This piece joins the upright of an engine stand to its rear beam, and the beam must come off for shipping.

Datum: the middle of the beam's top face. The beam is 50.8 mm square tube, 660 mm long, with two upright 13 mm holes 77 mm to each side. A post of 41 × 83 mm stands partly on your piece and partly on the channel in front, its centre 20 mm ahead. A channel 68 mm wide runs forward from a plane 34.9 mm ahead; its rear end reaches from the level of the post's foot to 59 mm below it. Post and channel are welded steel.

The rear wheels, 300 mm to each side, push the beam's ends up with 2.0 kN each. We need 3,000 a year, painted.

The job is a seat on top of the beam and an upright face for the channel's end, which is just what an angle offers. I saw it from rolled S355 angle, 63.5 × 63.5 × 6.35 mm, drill it and weld it to post and channel. A flange that ends flush with the beam's rear face would be 60.3 mm wide, which is no stock size; 2½ × 2½ × ¼ inch angle is. Its flanges end 3.2 mm behind the beam and almost 5 mm below the channel, where nothing is in the way.

One flange lies on the beam. The other hangs down in front and covers the full 59 mm of the channel's end. It stands 3.2 mm off the beam's face, so the angle's root fillet doesn't ride on the beam's edge.

The beam's ends bend upward and press on the ends of the angle. At 242 mm long, it shortens the beam's free arm from 300 to 179 mm. Its own end reaches 87 mm beyond the channel: 2.0 kN × 87 mm = 174 N m, about 27 MPa in plain bending. Two 13 mm holes, 154 mm apart, take M12 bolts.

The part in FreeCAD (millimetres):

```python
"""Foot angle, drawn upside down: the flange along y lies on the beam, the one along z hangs down in front.

Origin on the heel at mid-length, 34.9 mm ahead of the middle of the beam's top face and 6.35 mm above it; y runs to the rear.
"""

import FreeCAD as App
import Part
from FreeCAD import Vector

TUBE = 50.8
ANGLE_T = 6.35
M12_HOLE = 13
ROOT_ROOM = 3.175  # the beam stands off the angle's upright flange, clear of a root fillet up to R8
ANGLE_OUT = TUBE / 2 + ROOT_ROOM + ANGLE_T  # beam's middle to the outside of an angle that lies on it
ANGLE = 63.5  # 2 1/2 inch rolled angle; its root fillet is left undrawn
FOOT_L, FOOT_BOLT_X = 242, 77
length = FOOT_L
bolt_x = FOOT_BOLT_X

profile = [
    (0, 0),
    (ANGLE, 0),
    (ANGLE, ANGLE_T),
    (ANGLE_T, ANGLE_T),
    (ANGLE_T, ANGLE),
    (0, ANGLE),
]
points = [Vector(-length / 2, y, z) for y, z in profile]
angle = Part.Face(Part.makePolygon(points + points[:1])).extrude(Vector(length, 0, 0))

for x in (-bolt_x, bolt_x):
    angle = angle.cut(Part.makeCylinder(M12_HOLE / 2, ANGLE_T + 2, Vector(x, ANGLE_OUT, -1)))

result = angle
Part.show(result)
```
